Finger speed on an air gripper is set by hand with a screwdriver, by moving a needle toward a 1.6 mm hole. Design that needle; 6,000 a year, 0.7 MPa, indoors.

Depths are from the gripper's side face. The hole's sharp mouth is at 12 mm. Air crosses in front of it between 9.2 and 11.8 mm, in a chamber 5.25 mm wide. The needle's housing has an M3 x 0.5 thread from 2.4 mm outside the face to 2.5 mm deep, then a 3.6 mm bore to 8 mm. The needle goes in from the inner end and must not come out through the thread. It needs 1.5 mm of travel from shut, and a 2 x 1 O-ring seals it in the bore. A lock nut covers the stem up to 4.8 mm outside the face.

The needle is turned from brass bar and nickel plated. A cone of 20° to the axis, from 2.2 down to 1 mm, closes on the mouth of the 1.6 mm hole. With 0.5 mm of pitch, full travel takes three turns, which is fine enough to set by hand. Behind the cone the stem stays at 2.2 mm, so air flows freely round it.

A 3.56 mm collar is larger than the M3 thread and stops at the end of the bore, so the needle stays captive. Its groove has a 2 mm floor, which leaves a 0.8 mm gap and squeezes the 1 mm cord by 20%. Air pushes it outward with 0.7 x π/4 x 3.6² = 7 N, which the thread carries.

When shut, the stem still stands 6.3 mm outside the face, 1.5 mm beyond the nut. Its screwdriver slot is 0.5 mm wide and 0.8 mm deep.

The model, in CadQuery:

```python
"""Needle, drawn 1 mm open. Origin level with the gripper's side face, Z pointing out of it, so depths are negative."""

from math import radians, tan
import cadquery as cq

M3 = 3
EDGE = 0.3  # chamfer of the stem's outer end
RUN = 0.04  # play of slip fits, off the shaft
ORIFICE_D = 1.6  # the hole that the cone closes
CHAMBER_L = 12
HOUSING_L = 8
HOUSING_BORE_D = 3.6
HOUSING_BORE_L = 5.5
NEEDLE_OUT = 7.3
NEEDLE_SLOT_W = 0.5
NEEDLE_SLOT_DEPTH = 0.8
NEEDLE_LIFT, NEEDLE_SPARE = 1, 0.5  # as set: off its seat, and short of its outer stop
COLLAR_LAND, COLLAR_GROOVE_W, COLLAR_EDGE = 0.8, 1.3, 0.1
NEEDLE_RING = (2, 1)
NEEDLE_NECK_D, NEEDLE_NECK_L = 2.3, 1  # thread relief
STEM_D, TIP_D, TIP_ANGLE = 2.2, 1, 20
COLLAR_D = HOUSING_BORE_D - RUN
COLLAR_TOP = HOUSING_BORE_L - HOUSING_L - NEEDLE_SPARE
COLLAR_END = COLLAR_TOP - 2 * COLLAR_LAND - COLLAR_GROOVE_W
CONE_L = (STEM_D - TIP_D) / 2 / tan(radians(TIP_ANGLE))
TIP_Z = NEEDLE_LIFT - CHAMBER_L - (ORIFICE_D - TIP_D) / 2 / tan(radians(TIP_ANGLE))

# The half section (radius, z), from the tip outwards
half_section = [
    (0, TIP_Z),
    (TIP_D / 2, TIP_Z),
    (STEM_D / 2, TIP_Z + CONE_L),
    (STEM_D / 2, COLLAR_END),
    (COLLAR_D / 2, COLLAR_END),
    (COLLAR_D / 2, COLLAR_END + COLLAR_LAND),
    (NEEDLE_RING[0] / 2, COLLAR_END + COLLAR_LAND),
    (NEEDLE_RING[0] / 2, COLLAR_TOP - COLLAR_LAND),
    (COLLAR_D / 2, COLLAR_TOP - COLLAR_LAND),
    (COLLAR_D / 2, COLLAR_TOP - COLLAR_EDGE),
    (COLLAR_D / 2 - COLLAR_EDGE, COLLAR_TOP),
    (NEEDLE_NECK_D / 2, COLLAR_TOP),
    (NEEDLE_NECK_D / 2, COLLAR_TOP + NEEDLE_NECK_L),
    (M3 / 2, COLLAR_TOP + NEEDLE_NECK_L),
    (M3 / 2, NEEDLE_OUT - EDGE),
    (M3 / 2 - EDGE, NEEDLE_OUT),
    (0, NEEDLE_OUT),
]

needle = (
    cq.Workplane("XZ")
    .polyline(half_section)
    .close()
    .revolve(360, (0, 0, 0), (0, 1, 0))
)

# Screwdriver slot
slot = (
    cq.Workplane("XY", origin=(0, 0, NEEDLE_OUT))
    .rect(M3, NEEDLE_SLOT_W)
    .extrude(-NEEDLE_SLOT_DEPTH)
)

result = needle.cut(slot)
```
